An air duct under a robot vacuum's blower is open below. Please design the piece that closes it for good. Datum: the body's middle, y rearward, z from the floor.

The duct is ABS. Its lower edge lies at z 17.8 and is 2.4 wide, but 2.8 along the front. The edge's outline is the taut line round circles of radius 3.8 at (±37, 70) and (±37, 100) and one of radius 25.8 at (−2, 124), cut off at y 78.6. In front of that cut a foam gasket moves past as the bin is lifted out.

The chassis lies close below, at z 15.8 near the front. Inside there is 1,500 Pa of suction over about 4,000 mm², and fine dust. A leak here costs suction directly. The joint is never opened. One per robot, 300,000 a year.

The suction, 1,500 Pa × 0.004 m² = 6 N, presses this floor onto the duct. It therefore needs tightness more than strength. ABS welds to the ABS duct all round, with no gasket or screws, and the moulding is a plain one that opens straight. An ultrasonic weld between flat faces, though, takes only in patches and leaks. The floor's upper face therefore has a pointed ridge that melts into the joint, 0.4 high and 0.8 wide at its foot, all round and 1.2 inside the plate's edge, which is the middle of the duct's wall. Its section of 0.17 mm² spreads over the wall's 2.4 as a film 0.07 thick.

The plate is 1.6 thick, from z 17.8 down to 16.2, and stays 0.4 above the chassis, or 0.33 with the weld's film. Its outline follows the duct's outer edge, so the full width of the wall can be welded. In front it stops at y 78.8, 0.2 behind the duct's face, and can't catch the bin's gasket.

A low rib, 1.2 high and about 1.2 wide, runs round 0.15 inside the duct's wall, 0.2 in front. It centres the floor before welding and stiffens the edge. The rest is smooth, so dust finds no ledge.

The part in OpenSCAD (millimetres):

```openscad
// Duct floor.

$fn = 192;

DRAFT = 43;  // the ridge's flanks
RIB = 2.6;  // the duct's wall, nominally; the floor's rib stands inside it
BIN_REAR = 78;
BIN_WELL = [-95.4, 95.4, 19.8, 79.2];
DUCT_FLOOR = 17.8;
BLOWER_AT = [-2, 122];

eps = 0.01;
slice = 0.001;

module rect(x0, x1, y0, y1) {
    translate([x0, y0]) square([x1 - x0, y1 - y0]);
}

module plenum(grow = 0) {
    intersection() {
        hull() {
            for (x = [-37, 37], y = [70, 100])
                translate([x, y]) circle(r = 4 + grow);
            translate(BLOWER_AT + [0, 2]) circle(r = 26 + grow);
        }
        rect(-60, 60, BIN_REAR - grow * 1.3, 200);
    }
}

module outline() {
    intersection() {
        plenum(-0.2);
        rect(-60, 60, BIN_WELL[3] - 0.4, 200);
    }
}

// The outline, inset at the floor's top, with sloping walls from level a to level b.
module tapered(inset, a, b, draft) {
    hull()
        for (z = [a, b])
            translate([0, 0, z - slice])
                linear_extrude(height = slice)
                    offset(delta = -inset - (z - DUCT_FLOOR) * tan(draft))
                        outline();
}

union() {
    translate([0, 0, DUCT_FLOOR - 1.6])
        linear_extrude(height = 1.6)
            outline();

    // the ridge that melts into the weld; its tip is 0.05 wide
    difference() {
        tapered(0.8, DUCT_FLOOR - eps, DUCT_FLOOR + 0.4, DRAFT);
        tapered(1.6, DUCT_FLOOR - 2 * eps, DUCT_FLOOR + 0.4 + eps, -DRAFT);
    }

    // the rib inside the duct's wall
    translate([0, 0, DUCT_FLOOR - eps])
        linear_extrude(height = 1.2 + eps)
            difference() {
                plenum(-RIB - 0.15);
                offset(delta = -1.4) plenum(-RIB);
            }
}
```
